The removable piece between a surgical robot's slide and the clamp that grips the endoscope. Staff take it off after each operation and sterilise it with the clamp on it. 100 a year.

Datum: the endoscope's axis, and the top of the ledge on the slide's shoe; z runs up the scope.

1. Shoe: a T-profile whose front lies 18 mm from the axis. Wings 28 mm wide and 4 mm thick, neck 22 mm wide, top at z = 56 mm. The ledge is 16 mm wide, and stands 8 mm forward below z = 0.
2. A captive M4 thumb screw comes up through the ledge, 14 mm from the axis, and reaches z = 5 mm.
3. The scope clamp is a steel block, 24 mm high and 26 mm wide, centred at z = 23 mm with its back 10 mm from the axis. It has two M3 threads at ±7 mm, and must stay square to the slide.
4. No metal path from clamp to shoe.
5. The slide's cover begins 28 mm from the axis. The endoscope's shaft is 10 mm in diameter.
6. Load: 1 kg, and 50 N from a hand.

The part has to insulate and stand sterilising, so it is milled from solid PPSU. Polycarbonate insulates too, but does not suit steam after every operation: steam breaks it down until it crazes and turns brittle, and the usual 134 °C is only about 13 °C below its glass transition. That of PPSU is about 220 °C, which leaves 86 °C. How many steam cycles it lasts is to be tested.

It slides down on to the shoe with a T-slot that has 0.2 mm of play each side, and comes to rest on the ledge. The weight seats it, and the thumb screw, in a 6 mm M4 thread, only keeps it from lifting. The lips behind the wings are 4.3 mm thick, and the back stays 1.5 mm off the slide's cover.

The clamp lies in a groove across the front, 4 mm deep and 24.04 mm high, which keeps it square; its two screws only pull.

These screws come from the slot side. Their heads sink into 7.5 mm wells, 4.9 mm deep, with 3 mm of plastic left under them. The wells are deep enough for a 2 mm plastic plug over each head, so solid plastic lies between every screw and the shoe. The plugs go through the same steam, so their designer is asked for PPSU too, and for a bond that stands it.

The part in build123d (millimetres):

```python
"""Holder. The sterile adapter, milled from solid PPSU to stand steam: it slides down the shoe, and its load seats it on the shoe's ledge.

The endoscope's axis is x = y = 0, and the slide lies toward -x. The top of the ledge, z = 0 in the brief, is z = 87 here.
"""

import math
from typing import NamedTuple
from build123d import *

SHOE_X, SHOE_Z, SHOE_LEDGE, HOLDER_Z = (-27, -18), (80, 143), 87, 110
ADD = Mode.ADD
CUT = Mode.SUBTRACT
X = Vector(1, 0, 0)
Z = Vector(0, 0, 1)


def sin(degrees):
    return math.sin(math.radians(degrees))


def cos(degrees):
    return math.cos(math.radians(degrees))


def point(axis, a, b, h):
    """(a, b) are (y, z) for axis X, (x, z) for Y and (x, y) for Z; h lies along the axis."""
    return Vector(*{"X": (h, a, b), "Y": (a, h, b), "Z": (a, b, h)}[axis])


def outline(corners, axis="Z", h=0):
    """A face through corners (a, b) or (a, b, radius)."""
    spots, edges, ends = [point(axis, c[0], c[1], h) for c in corners], [], []
    for k, (corner, p) in enumerate(zip(corners, spots)):
        radius = corner[2] if len(corner) > 2 else 0
        u, v = (spots[k - 1] - p).normalized(), (spots[(k + 1) % len(spots)] - p).normalized()
        half = u.get_angle(v) / 2
        leg = radius * cos(half) / sin(half)
        ends.append((p + u * leg, p + (u + v).normalized() * (radius / sin(half) - radius) if radius else None, p + v * leg))
    for (a, middle, b), following in zip(ends, ends[1:] + ends[:1]):
        if middle is not None:
            edges.append(Edge.make_three_point_arc(a, middle, b))
        if (following[0] - b).length > 1e-6:
            edges.append(Edge.make_line(b, following[0]))
    return Face(Wire(edges))


def oblong(a0, a1, b0, b1, radius=0):
    return [(a0, b0, radius), (a1, b0, radius), (a1, b1, radius), (a0, b1, radius)]


def prism(corners, axis, h0, h1, mode=ADD, at=Location(), edge=0):
    """Extrudes an outline from h0 to h1; edge rounds the rims of both ends."""
    solid = Solid.extrude(outline(corners, axis, h0), point(axis, 0, 0, h1 - h0))
    if edge:
        rims = solid.faces().sort_by(getattr(Axis, axis))
        solid = solid.fillet(edge, rims[0].edges() + rims[-1].edges())
    add(at * solid, mode=mode)


def turned(section, mode=ADD, at=Location()):
    """Revolves a section of corners (diameter, z) or (diameter, z, radius) about z."""
    revolve(at * outline([(c[0] / 2, *c[1:]) for c in section], "Y"), axis=Axis.Z.located(at), mode=mode)


def on(axis, h, spots):
    return [point(axis, a, b, h) for a, b in spots]


PITCH = {2: 0.4, 2.5: 0.45, 3: 0.5, 4: 0.7, 5: 0.8, 6: 1, 8: 1.25}
CLEARANCE = {2: 2.4, 2.5: 2.9, 3: 3.4, 4: 4.5, 5: 5.5, 6: 6.6, 8: 9}
COUNTERBORE = {2: 4.2, 2.5: 5, 3: 6, 4: 7.5, 5: 9.5, 6: 11}
DRILL_POINT = 0.182  # the height of a 140 degree point over its diameter


class Bore(NamedTuple):
    at: Vector
    way: Vector  # into the part
    d: float
    depth: float  # at the full diameter
    through: bool = True
    tap: float = 0
    thread: float = 0  # the thread's length
    sink: float = 0  # the countersink's diameter
    seat: tuple = ()  # the counterbore's diameter and depth
    ream: bool = False
    bored: bool = False


def tapped(m, spots, way, length, through=False):
    return [Bore(p, way, round(m - PITCH[m], 2), length + (0 if through else 3 * PITCH[m]), through, m, length) for p in spots]


def passing(m, spots, way, length, sink=False, seat=0):
    return [Bore(p, way, CLEARANCE[m], length, sink=2.24 * m * sink, seat=(COUNTERBORE[m], seat) if seat else ()) for p in spots]


def drill(*groups):
    """Cuts holes; threads are drawn plain, at the major diameter."""
    for h in (h for group in groups for h in group):
        section = [(h.tap, 0), (h.tap, h.thread)] if h.tap else [(h.d, 0)]
        if h.sink:
            section = [(h.sink, 0), (h.d, (h.sink - h.d) / 2)]
        if h.seat:
            section = [(h.seat[0], 0), h.seat, (h.tap or h.d, h.seat[1]), *section[1:]]
        if not (h.tap and h.through):
            section += [(h.d, h.thread)] * bool(h.tap) + [(h.d, h.depth)]
        turned([(0, 0), *section, (0, h.depth + (0 if h.through else DRILL_POINT * h.d))], CUT, Location(Plane(h.at, z_dir=h.way)))


LOCK_SCREW = (-14, 0)
LOCK_THREAD = 4.5
CLAMP_BACK, CLAMP_SPAN, CLAMP_SCREWS = -10, (HOLDER_Z - 12, HOLDER_Z + 12), [(y, HOLDER_Z) for y in (-7, 7)]
CLAMP_SEAT = CLAMP_BACK - 3
WELL_D = 7.5
SHOE_HALF = 11
WING_HALF = 14
WING = 4
SHOE_PLAY = 0.2
HOLDER_TOP = 126

(back, face), low = SHOE_X, SHOE_Z[0]
with BuildPart() as holder:
    prism(oblong(-17.5, 17.5, low, HOLDER_TOP, 2), "X", back + 0.5, CLAMP_BACK + 4)
    for half_width, start in ((SHOE_HALF, back), (WING_HALF, face - WING - SHOE_PLAY)):  # the T-slot
        prism(oblong(-half_width - SHOE_PLAY, half_width + SHOE_PLAY, *SHOE_Z), "X", start, face + 0.1, CUT)
    prism(oblong(-SHOE_HALF - SHOE_PLAY, SHOE_HALF + SHOE_PLAY, low - 5, SHOE_LEDGE, 3.1), "X", face, CLAMP_BACK + SHOE_PLAY, CUT)  # room for the ledge
    prism(oblong(-20, 20, CLAMP_SPAN[0] - 0.02, CLAMP_SPAN[1] + 0.02), "X", CLAMP_BACK, 0, CUT)  # this groove squares the clamp to the slide
    drill(tapped(4, on("Z", SHOE_LEDGE, [LOCK_SCREW]), Z, LOCK_THREAD + 1.5),
          [h._replace(seat=(WELL_D, CLAMP_SEAT - face - 0.1)) for h in passing(3, on("X", face + 0.1, CLAMP_SCREWS), X, CLAMP_BACK - face - 0.1)])

result = holder.part
```
